- Anchors one run of a lift's toothed belt, high inside a telescopic mast, to the block at the mast's bottom. Datum: the block's lower screw and its seat face.
- Block: M3 threads at 0 and 11 mm up; a ledge 5 mm below the datum.
- Belt clamp, in line with the seat face: M2.5 threads at 468.5 and 475.5 mm up, 1 mm to the left. Its screw heads must be flush behind.
- The belt pulls up 3 mm in front of the seat face and 4.25 mm to the right of the block's screws, with 65 N, 130 N at most. If the lift is blocked on its way down, the belt pulls the anchor down instead.
- A moving plug slides along the anchor, in a slot 15 wide that reaches 2.5 mm behind the seat face. The slot's corners have a radius of 2.6 mm.
- A second plug, with a window as deep and 19 wide, rises clear of the anchor's top in each lift and must find it again on the way down.
- 400 a year, dry.

The slot leaves 2.5 mm behind the seat face, so the anchor is a flat bar, 12 × 2 mm. That keeps 0.5 mm of air behind it and 1.5 mm at each edge, but only 0.2 mm at its back corners, where the slot is rounded. It is stock 6061 sawn to 487 mm and drilled in a jig. Strength is no problem: 130 N, pulling 4 mm in front of the bar's middle and 4.25 mm to its right, gives about 110 MPa at the bar's edge beside a foot screw's hole, well below yield.

The bar is slender, though, and that offset makes its free top lean back. A square end could then catch under the second plug. The top is therefore sawn at 45°, high in front and low behind, and the returning plug slides down the slope and pushes the bar forward again. At 65 N the top also leans up to 1.5 mm to the left, where the window leaves 3.5 mm.

Two 3.4 mm holes take the foot's screws. The clamp's two holes are countersunk from behind. The bar can't carry a real push: a blocked descent bows it, so the drive must stop then.

The part in OpenSCAD (millimetres):

```openscad
/*
Tie bar. Its origin is the middle of its lower end, 5 mm below the datum screw and 1 mm behind the seat face; z points up and y back.

The constants give heights above the floor, and x from the mast's centre line.
*/

$fn = 96;
eps = 0.01;

CLAMP_SCREW_X = -15;
TIE_CLAMP_Z = 680;
TIE_W = 12;
TIE_T = 2;
TIE_X = -14;
TIE_Z = 203;
TIE_TOP = 689;
TIE_BEVEL = 45;  // the tie bar leans back under the belt's pull, and its bevelled top leads it into the second plug as that comes down
CLEARANCE = [[2.5, 2.9], [3, 3.4], [4, 4.5], [5, 5.5], [6, 6.6]];
SUNK_HEAD = 2.24;  // head of an ISO 10642 screw, in diameters

TIE_FOOT_SCREW_Z = [208, 219];
CLAMP_SCREW_Z = [-3.5, 3.5];

// Clearance hole down from the origin, for a screw of the given size.
module clear(size, depth, sunk = false) {
    d = lookup(size, CLEARANCE);
    translate([0, 0, -depth - eps])
        cylinder(d = d, h = depth + 2 * eps);
    if (sunk) {
        sink = SUNK_HEAD * size;
        h = (sink - d) / 2;
        translate([0, 0, -h])
            cylinder(r1 = d / 2, r2 = sink / 2 + eps, h = h + eps);
    }
}

// Places a hole on the back face.
module on_back(x, z) {
    translate([x, TIE_T / 2, z])
        rotate([-90, 0, 0])
            children();
}

module bar() {
    top = TIE_TOP - TIE_Z;
    rise = TIE_T / 2 * tan(TIE_BEVEL);
    rotate([90, 0, 90])
        linear_extrude(TIE_W, center = true)
            polygon([
                [-TIE_T / 2, 0],
                [TIE_T / 2, 0],
                [TIE_T / 2, top - rise],
                [-TIE_T / 2, top + rise]
            ]);
}

difference() {
    bar();

    // foot
    for (z = TIE_FOOT_SCREW_Z)
        on_back(0, z - TIE_Z)
            clear(3, TIE_T);

    // belt clamp
    for (z = CLAMP_SCREW_Z)
        on_back(CLAMP_SCREW_X - TIE_X, TIE_CLAMP_Z + z - TIE_Z)
            clear(2.5, TIE_T, sunk = true);
}
```
